Two of these parts, the second turned over about X, form a hinged ring that wedges two KF40 vacuum flanges together. Datum: bore centre; X toward the hinge, Y toward the part's back, Z along the tube.

- Flanges: 55 mm across, backs at 15°, 9.9 mm over the rims when seated, 11.3 mm before. Tube 44.5 mm; overpressure ring 57.2 mm.
- Hinge pin: X 36, Y 0, 15.9 mm long; shank 3.17 mm, one end 3.29 mm to be gripped.
- Bolt: pivots at X -39.8, Y 6.4 on a 1/8 in spring pin, 15.9 mm long. Eye 6.4 mm wide, 9 mm across; thread 6.35 mm. It swings in from -X.
- Washer: 11.9 mm, seated at Y 12.1 on the second part.
- Loads: bolt 1.58 kN, hinge 1.74 kN.
- Opens at least 145°, then stops.
- Up to 18 mm thick and 45 g; 150 °C, briefly 200 °C.
- 100,000 a year, at low cost.

Low cost at 100,000 a year, 45 g and 150 °C point to an aluminium A380 die casting. It draws along Y, so groove, notches and fork all leave with the core.

The groove is 9.8 mm wide at the rims over the middle 120°, where closing wedges the flanges. The ends slide along the rims instead, so there it opens to 11.6 mm to pass the unsqueezed joint. A rib crest at 57.4 mm diameter clears the overpressure ring.

Two knuckles, 3.8 and 3.5 mm thick, alternate with two notches, so the same part turned over fills the notches, with 0.5 mm between neighbouring knuckles. The notch floor ends in a rounded shoulder that stops the opening at 167°.

The lug is a fork 6.9 mm wide at the washer's seat, widening by 2° a side for draft; the eye turns freely in it. Both pin holes are 3.2 mm, made after casting, with a small countersink to lead the pins in.

The part in build123d (millimetres):

```python
"""Clamp half."""

from math import acos, cos, radians, sin, sqrt, tan
from build123d import *

THICK = 15.9  # at the bolt's pivot
RING_R = 34.9
SIDE_DRAFT = 0.7  # the sides keep the die's draft
EDGE_R = 0.6
FLANGE_R = 27.5
GROOVE_W = 9.8  # at the flanges' rim
FLANK = 15
BORE_R = 23.8
ROOT_R = 29.6
ROOT_FILLET = 2
MOUTH_W = 11.6  # at both ends of a half: it passes the joint with its O-ring unsqueezed, 11.3 wide
LEAD_IN = [(20, MOUTH_W, 0.7), (30, GROOVE_W, 1.6), (42, GROOVE_W, 0.5)]
FLARE = 4  # the groove runs out straight along the knuckles, so that the die draws
RIB_AXES = (3, 2)
RIB_CREST_R = 28.7  # clears an overpressure ring of 57.2
HINGE_X = 36
KNUCKLE_R = 6.8
SWEEP_W, SWEEP_FILLET = 11.5, 1  # room for the flanges' rims as the knuckles turn past them
SHOULDER_X, SHOULDER_Y, SHOULDER_R = 37, 9, 0.8  # floor of the notches; its rounded end stops the opening
KNUCKLE_Z, KNUCKLE_GAP = 4, 0.5  # where the outer and inner knuckles meet, and their play at the pin
NOTCH_DRAFT, NOTCH_FILLET = 1.25, 0.5
PIN_HOLE, PIN_COUNTERSINK = 3.2, 3.5
LUG_X = -44.3
LUG_Y = 1.5  # half of the gap between the lugs when the two grooves are concentric
SEAT_Y = 12.1
TIP_DRAFT = 5
TIP_R, SEAT_FILLET = 3, 0.8
FORK_X, FORK_W = -33.8, 6.8
FORK_FILLET, FORK_DRAFT = 1, 2
PIVOT_X, PIVOT_Y = -39.8, 6.4
EJECTOR_X, EJECTOR_Z = 32, 5.9
EJECTOR_D, EJECTOR_DEEP = 2.6, 0.1
BACK = acos((RING_R - KNUCKLE_R) / HINGE_X)  # the straight back is tangent to ring and knuckle here
TIP_X = LUG_X + (SEAT_Y - LUG_Y) * tan(radians(TIP_DRAFT))


def nearest(sketch, *places):
    return [sketch.vertices().sort_by_distance(place)[0] for place in places]


def half_outline():
    ring_end = (RING_R * cos(BACK), RING_R * sin(BACK))
    knuckle_end = (HINGE_X + KNUCKLE_R * cos(BACK), KNUCKLE_R * sin(BACK))
    seat_end = (-sqrt(RING_R**2 - SEAT_Y**2), SEAT_Y)
    tip = (TIP_X, LUG_Y)
    with BuildSketch() as outline:
        with BuildLine():
            Polyline(seat_end, (LUG_X, SEAT_Y), tip, (BORE_R / 2, LUG_Y), (BORE_R / 2, -KNUCKLE_R), (HINGE_X, -KNUCKLE_R))
            RadiusArc((HINGE_X, -KNUCKLE_R), knuckle_end, -KNUCKLE_R)
            Line(knuckle_end, ring_end)
            RadiusArc(ring_end, seat_end, -RING_R)
        make_face()
        fillet(nearest(outline, tip), TIP_R)
        fillet(nearest(outline, seat_end, (LUG_X, SEAT_Y)), SEAT_FILLET)
    return outline.sketch


def wedge(low, high, draft, y=0):
    """A slab along the die's draw, from low to high at y, that narrows toward the back."""
    with BuildPart() as slab:
        with BuildSketch(Plane.YZ):
            near, far = ((end - y) * tan(radians(draft)) for end in (-RING_R, 2 * RING_R))
            Polygon((-RING_R, low + near), (2 * RING_R, low + far), (2 * RING_R, high - far), (-RING_R, high - near), align=None)
        extrude(amount=2 * RING_R, both=True)
    return slab.part


def side_z(y):
    return THICK / 2 + (PIVOT_Y - y) * tan(radians(SIDE_DRAFT))


def half_blank():
    with BuildPart() as blank:
        extrude(half_outline(), THICK, both=True)
        add(wedge(-THICK / 2, THICK / 2, SIDE_DRAFT, PIVOT_Y), mode=Mode.INTERSECT)
        fillet(blank.edges().filter_by(lambda edge: abs(edge.center().Z) > THICK / 4), EDGE_R)
    return blank.part


def flank_z(width, r):
    return width / 2 + (FLANGE_R - r) * tan(radians(FLANK))


def groove_section(angle, width, lip_r):
    """Bore and groove, so wide at the flanges' rim, on the radius at that angle."""
    lip, root, inside = flank_z(width, BORE_R), flank_z(width, ROOT_R), BORE_R / 2
    with BuildSketch(Plane.XZ.rotated((0, 0, angle))) as groove:
        Polygon((inside, -THICK), (BORE_R, -THICK), (BORE_R, -lip), (ROOT_R, -root),
                (ROOT_R, root), (BORE_R, lip), (BORE_R, THICK), (inside, THICK), align=None)
        fillet(nearest(groove, (ROOT_R, root), (ROOT_R, -root)), ROOT_FILLET)
        fillet(nearest(groove, (BORE_R, lip), (BORE_R, -lip)), lip_r)
    return groove.sketch


def notches():
    """The room for the other half's knuckles: one open at the side, one between this half's two."""
    with BuildSketch() as floor:
        Polygon((BORE_R / 2, -THICK), (2 * HINGE_X, -THICK), (2 * HINGE_X, THICK), (SHOULDER_X + 1, THICK),
                (SHOULDER_X, SHOULDER_Y), (BORE_R / 2, SHOULDER_Y), align=None)
        fillet(nearest(floor, (SHOULDER_X, SHOULDER_Y)), SHOULDER_R)
    cores = []
    for low, high in ((-2.5 * THICK, -KNUCKLE_Z), (0, KNUCKLE_Z)):
        with BuildPart() as core:
            extrude(floor.sketch, 3 * THICK, both=True)
            add(wedge(low - KNUCKLE_GAP / 2, high + KNUCKLE_GAP / 2, NOTCH_DRAFT), mode=Mode.INTERSECT)
            fillet(core.edges().filter_by(Axis.X).filter_by_position(Axis.Y, 0, SHOULDER_Y + 0.1), NOTCH_FILLET)
        cores.append(core.part)
    return cores


def half_casting():
    with BuildPart() as half:
        add(half_blank())

        # Bore and groove
        (mouth_end, *mouth), _, (grip_start, *grip) = LEAD_IN
        Hole(BORE_R - 1)
        revolve(groove_section(grip_start, *grip), Axis.Z, 180 - 2 * grip_start, mode=Mode.SUBTRACT)
        for start, end in zip(LEAD_IN, LEAD_IN[1:]):
            middle = [(a + b) / 2 for a, b in zip(start, end)]
            ramp = loft([groove_section(*row) for row in (start, middle, end)], mode=Mode.SUBTRACT)
            mirror(ramp, Plane.YZ, mode=Mode.SUBTRACT)
        revolve(groove_section(180 - mouth_end, *mouth), Axis.Z, mouth_end, mode=Mode.SUBTRACT)
        revolve(groove_section(FLARE, *mouth), Axis.Z, mouth_end - FLARE, mode=Mode.SUBTRACT)
        extrude(groove_section(FLARE, *mouth), 2 * KNUCKLE_R, mode=Mode.SUBTRACT)

        # The knuckles are round about the pin where they pass the rims; only the thin lip stays square
        with BuildSketch(Plane.XZ) as rims:
            corners = [(r, flank_z(SWEEP_W, r)) for r in (HINGE_X - KNUCKLE_R, BORE_R - 3)]
            Polygon(*corners, *((r, -z) for r, z in reversed(corners)), align=None)
            fillet(rims.vertices().group_by(Axis.X)[-1], SWEEP_FILLET)
        revolve(axis=Axis((HINGE_X, 0, 0), (0, 0, 1)), revolution_arc=90, mode=Mode.SUBTRACT)
        add(notches(), mode=Mode.SUBTRACT)

        # Centring rib
        with BuildSketch():
            with Locations((0, RIB_CREST_R + RIB_AXES[1])):
                Ellipse(*RIB_AXES)
        extrude(amount=flank_z(GROOVE_W, BORE_R), both=True)

        # Fork for the bolt
        with BuildSketch(Plane.XZ.offset(-SEAT_Y - SEAT_FILLET)):
            with Locations((FORK_X, 0)):
                RectangleRounded(THICK, FORK_W, FORK_FILLET, align=(Align.MAX, Align.CENTER))
        extrude(amount=SEAT_Y, taper=-FORK_DRAFT, mode=Mode.SUBTRACT)

        # Ejector marks
        with Locations((-EJECTOR_X, LUG_Y, EJECTOR_Z), (-EJECTOR_X, LUG_Y, -EJECTOR_Z), (EJECTOR_X, -KNUCKLE_R, EJECTOR_Z)):
            Cylinder(EJECTOR_D / 2, 2 * EJECTOR_DEEP, rotation=(90, 0, 0), mode=Mode.SUBTRACT)
    return half.part


with BuildPart() as half:
    add(half_casting())

    # Pin holes, countersunk on the side where the pins enter; the one in the second part's lug stays empty
    with Locations((HINGE_X, 0, side_z(0)), (PIVOT_X, PIVOT_Y, side_z(PIVOT_Y))):
        CounterSinkHole(PIN_HOLE / 2, PIN_COUNTERSINK / 2, counter_sink_angle=90)

result = half.part
```
